- Tells the operator where to stop pouring etchant into the tank of a bench-top machine.
- It sits on the flat outer face of the tank's clear front.
- Behind that front, the visible liquid ends on the right at a wall. The mark's point must lie over the liquid, within 5 mm of that wall, and the rest should hide as little liquid as possible.
- A full charge of 20 L stands about 169 mm above the tank's floor. The mark's height is set at fitting, against a measured fill.
- It meets splashes of ferric chloride and is wiped with wet gloves.
- One per machine, 60 machines a year.

The mark needs one clear point at the liquid's surface and must survive etchant and wiping. I cut it from white PET film 0.5 mm thick, which stands the splashes and is bonded to the front. A laser cuts outline and arrow in one pass, without a tool.

The arrow is an opening in the film, not print, so there is no ink to wear off. It is 13 mm long and points left, with its tip 2 mm from the film's end. With the tip 3 mm over the liquid, the film hides only 5 mm of the bath, and the rest of its 45 mm lies to the right.

The film is 10 mm high and the arrowhead 6 mm, which leaves 2 mm of film above and below the barbs. Corners of 4 mm radius give a wiping glove no sharp tip to lift.

The model, in FreeCAD:

```python
"""Level mark."""

import FreeCAD as App
import Part
from FreeCAD import Vector

FASCIA_T = 0.5
FASCIA_R = 4
MARK = (45, 10)
ARROW = (2, 8, 15)

(length, height), (tip, barbs, tail) = MARK, ARROW

mark = Part.makeBox(length, height, FASCIA_T, Vector(0, -height / 2, 0))
corners = [e for e in mark.Edges if abs(e.Length - FASCIA_T) < 1e-6]
mark = mark.makeFillet(FASCIA_R, corners)

outline = [
    Vector(tip, 0, 0),
    Vector(barbs, -0.3 * height, 0),
    Vector(barbs, -0.1 * height, 0),
    Vector(tail, -0.1 * height, 0),
    Vector(tail, 0.1 * height, 0),
    Vector(barbs, 0.1 * height, 0),
    Vector(barbs, 0.3 * height, 0),
    Vector(tip, 0, 0),
]
arrow = Part.Face(Part.makePolygon(outline)).extrude(Vector(0, 0, FASCIA_T))

result = mark.cut(arrow)
Part.show(result)
```
